An angle sensor has to be held still round a turning 20 mm shaft inside a dry robot hull. Its round case is 41 mm across, with two M3 ears 26 mm fore and aft of the shaft's axis, and its mounting face lies 16 mm outboard of a tapped floor rail's centre line. The rail's top is 30.8 mm below the axis and offers M5 threads 16 mm fore and aft of it. Further outboard, four M5 socket screws face the sensor on a 49 mm circle round the shaft, at 45°, and a hex key must still reach them. Loads are only the sensor's drag and the shaking of the drive. One per robot, 25 a year.

With hardly any load, the bracket's job is to hold position and stay out of the way. An angle bent from 2.28 mm 5052 sheet does that: the alloy bends well, and a laser cuts every opening in the flat.

The foot lies on the rail with two 5.5 mm holes. The upright, 64 mm wide, carries the sensor on two 3.4 mm holes, whose clearance lets the case be centred on the shaft. It ends 8 mm above the shaft's axis, just over the ears. That leaves the two upper M5 screws behind it in the open.

The two lower screws would be hidden, so a 7 mm hole in line with each lets the key through; these holes lie just outside the sensor's round case. The shaft passes in a 24 mm wide slot, 2 mm clear on each side, which is open at the top because the upright ends there.

The part in CadQuery (millimetres):

```python
"""Sensor bracket. The origin lies on the shaft's axis, 66 mm inboard of the rail's centre line; x runs outboard, z up."""

import math
import cadquery as cq

CLEAR = {2.5: 2.9, 3: 3.4, 4: 4.5, 5: 5.5, 6: 6.6, 8: 9}
SHEET = 2.66
MEDIUM, MEDIUM_BEND = 2.28, 2.5
KEEL_Z = 50
FLOOR_Z = KEEL_Z + SHEET
RAIL_X = 66
RAIL_H = 9.53
RAIL_TOE = 8  # how far a foot on a rail reaches past its screws
RAIL_TOP = FLOOR_Z + RAIL_H
AXLE_Z = 93
SHAFT_D = 20
CARRIER_SCREW_R = 24.5
DRIVER_HOLE = 7
SENSOR_X = 82
SENSOR_EAR = 26
SENSOR_FOOT = 16


def polar(r, angle):
    return r * math.cos(math.radians(angle)), r * math.sin(math.radians(angle))


def ring_of(r, count, start=0):
    return [polar(r, start + 360 * k / count) for k in range(count)]


CARRIER_SCREWS = ring_of(CARRIER_SCREW_R, 4, 45)

sole, back = RAIL_TOP - AXLE_Z, SENSOR_X + MEDIUM

# The bent sheet: a foot on the rail and an upright plate
bracket = (
    cq.Workplane("XZ")
    .polyline([
        (RAIL_X - RAIL_TOE, sole),
        (back, sole),
        (back, 8),
        (SENSOR_X, 8),
        (SENSOR_X, sole + MEDIUM),
        (RAIL_X - RAIL_TOE, sole + MEDIUM),
    ])
    .close()
    .extrude(SENSOR_EAR + 6, both=True)
    .edges(cq.selectors.NearestToPointSelector((SENSOR_X, 0, sole + MEDIUM)))
    .fillet(MEDIUM_BEND)
    .edges(">X and <Z")
    .fillet(MEDIUM_BEND + MEDIUM)
)

# Shaft slot, sensor screws and driver holes in the upright plate
bracket = (
    bracket.copyWorkplane(cq.Workplane("YZ"))
    .pushPoints([(0, 14)])
    .slot2D(28 + SHAFT_D + 4, SHAFT_D + 4, 90)
    .cutBlind(back)
    .pushPoints([(SENSOR_EAR, 0), (-SENSOR_EAR, 0)])
    .circle(CLEAR[3] / 2)
    .cutBlind(back)
    .pushPoints(CARRIER_SCREWS[2:])
    .circle(DRIVER_HOLE / 2)
    .cutBlind(back)
)

# Rail screws in the foot
bracket = (
    bracket.copyWorkplane(cq.Workplane("XY", origin=(0, 0, sole)))
    .pushPoints([(RAIL_X, SENSOR_FOOT), (RAIL_X, -SENSOR_FOOT)])
    .circle(CLEAR[5] / 2)
    .cutBlind(MEDIUM)
)

result = bracket
```
